Each sample drawer is pulled open by a magnet, 8 across and 4 thick, that comes up to its front and must lift off sideways afterwards. The drawer needs a target for it. The same piece should hold the drawer's front to the tray behind.

The front is 6 thick with a 10.2 hole. Behind it lies the tray's 1.5 mm flange with a 3.4 hole, through which an M3 x 6 screw comes from inside. The target should stand about 1 proud of the front, so that the magnet touches it and not the paint. The magnet may arrive 2 or 3 mm off centre. It has to overcome a catch of 4 N.

Labs wipe the fronts with solvents. Six drawers a machine make 2,400 a year.

The material has to attract a magnet and resist wiping, which rules out the usual austenitic stainless. I take ferritic 430, turned from bar and passivated.

The piece is a shouldered nut. Its head is 14 across and 1 high, so an 8 mm magnet still lies fully on its flat when it comes 2.6 mm aside. The shank is 10 across, for the 10.2 hole, and 5.7 long. That is 0.3 shorter than the front is thick, so the head clamps the front to the tray before the shank can touch it.

The M3 thread goes right through, which is quick to tap, and the screw grips over 4.2 mm. The thread's mouth in the head is countersunk. The outer edges are chamfered by 0.4, so a cloth doesn't catch and the shank finds its hole.

The part in CadQuery (millimetres):

```python
"""Drawer button. The needle guide's magnet pulls the drawer by it."""

import cadquery as cq

FRONT_T = 6
BUTTON_D = (14, 10)
BUTTON_PROUD = 1
NUT_SHANK, NUT_EDGE, NUT_SINK = FRONT_T - 0.3, 0.4, 0.8


def drawer_nut(head, shank):
    """Holds the front to the tray; its head bears on z = 0."""
    return (
        cq.Workplane("XY")
        .circle(head / 2)
        .extrude(BUTTON_PROUD)
        .faces("<Z")
        .workplane()
        .circle(shank / 2)
        .extrude(NUT_SHANK)
        .faces("<Z or >Z")
        .edges()
        .chamfer(NUT_EDGE)
        .faces(">Z")
        .workplane()
        .cskHole(3, 3 + 2 * NUT_SINK, 90)
    )


result = drawer_nut(*BUTTON_D)
```
